The robot's screen needs a holder that clamps it from behind and carries a processor board on its back. Datum: the middle of the screen, seen from the front, and the rear face of the frame that the holder is screwed against. Millimetres.

- Screen module: 105.5 × 67 × 5, with a 2 mm squeezed gasket in front of it. Its flat-cable socket, 16 wide, 2 high and 5 deep, stands on its back at x 22, h −27.
- Screws come from the front at (±34, −37.5) and (0, 37.5).
- Processor board: 85 × 54, 45 g, with holes at x ±38.5, h 27 and −4.5. It gives off 4 W; leave air between it and the screen.
- Upright plates stand at x 44.5 to 47.5 on both sides, open from h −36.5 to 38. Beyond them the head's side plates begin at x 55 on both sides.

Dry indoor use; a hand may push on the face with 50 N. We need 100 a year, with no money for a mould.

A pocket on one side and standing bosses on the other rule out flat sheet, and a mould is ruled out by the brief. Sintered PA12 gives both sides in one piece, and is tough enough for tapping screws.

The pocket is 106 × 67.5 mm and 7 mm deep: 5 for the module, 2 for the gasket. So the gasket's squeeze is set by the tray, not by how hard the screws are drawn. Walls of 1.3 to 1.45 mm keep the outside to 108.6 × 70.4 mm, which passes the gaps in the upright plates and stays 0.7 mm clear of the side plate at each end. The three screw ears stick out above and below, but lie between those plates.

The floor is 2 mm. A window of 64 × 49 mm in it lets the cable socket through and vents the screen. Four bosses, 7 mm across and 5 mm high, hold the board off. With the floor they give a 2.2 mm tapping screw 7 mm of depth; an 8 mm screw through a 1.6 mm board uses 6.4 and stays short of the screen.

The part in CadQuery (millimetres):

```python
"""Display tray."""

import cadquery as cq

SIDES = (1, -1)  # the robot's left, then its right
DISPLAY = (105.5, 67, 5)
GASKET = 2
DISPLAY_SCREWS = ((-34, -37.5), (34, -37.5), (0, 37.5))
TRAY_RIM, TRAY_FLOOR, BOSS_D, BOSS_HEIGHT, PILOT, BOSS_PILOT = (108.6, 70.4), 2, 8, 5, 2.3, 1.7
PROCESSOR_HOLES = (77, (23, -8.5))
VISION_H = 4
PROCESSOR_SCREWS = [(i * PROCESSOR_HOLES[0] / 2, row) for i in SIDES for row in PROCESSOR_HOLES[1]]


def panel(u0, u1, v0, v1, radius, top, depth):
    """A plate with rounded corners, reaching down from the height top."""
    return (
        cq.Workplane("XY", origin=((u0 + u1) / 2, (v0 + v1) / 2, top))
        .rect(u1 - u0, v1 - v0)
        .extrude(-depth)
        .edges("|Z")
        .fillet(radius)
    )


def pins(points, d, top, depth):
    return cq.Workplane("XY", origin=(0, 0, top)).pushPoints(points).circle(d / 2).extrude(-depth)


def tray_outline(depth):
    """The display tray seen from the front: a rectangle with three ears."""
    x, y = TRAY_RIM[0] / 2, TRAY_RIM[1] / 2
    return panel(-x, x, -y, y, 1.5, 0, depth).union(pins(DISPLAY_SCREWS, BOSS_D, 0, depth))


pocket = GASKET + DISPLAY[2]
bosses = [(x, VISION_H + h) for x, h in PROCESSOR_SCREWS]
depth = pocket + TRAY_FLOOR

display_pocket = cq.Workplane("XY").rect(DISPLAY[0] + 0.5, DISPLAY[1] + 0.5).extrude(-pocket)

result = (
    tray_outline(depth)
    .cut(pins(DISPLAY_SCREWS, PILOT, 0, depth))
    .cut(display_pocket)
    .cut(panel(-32, 32, -31, 18, 4, -pocket, TRAY_FLOOR))  # vent and way for the display's flat cable
    .union(pins(bosses, BOSS_D - 1, -depth, BOSS_HEIGHT))
    .cut(pins(bosses, BOSS_PILOT, 0, depth + BOSS_HEIGHT))
)
```
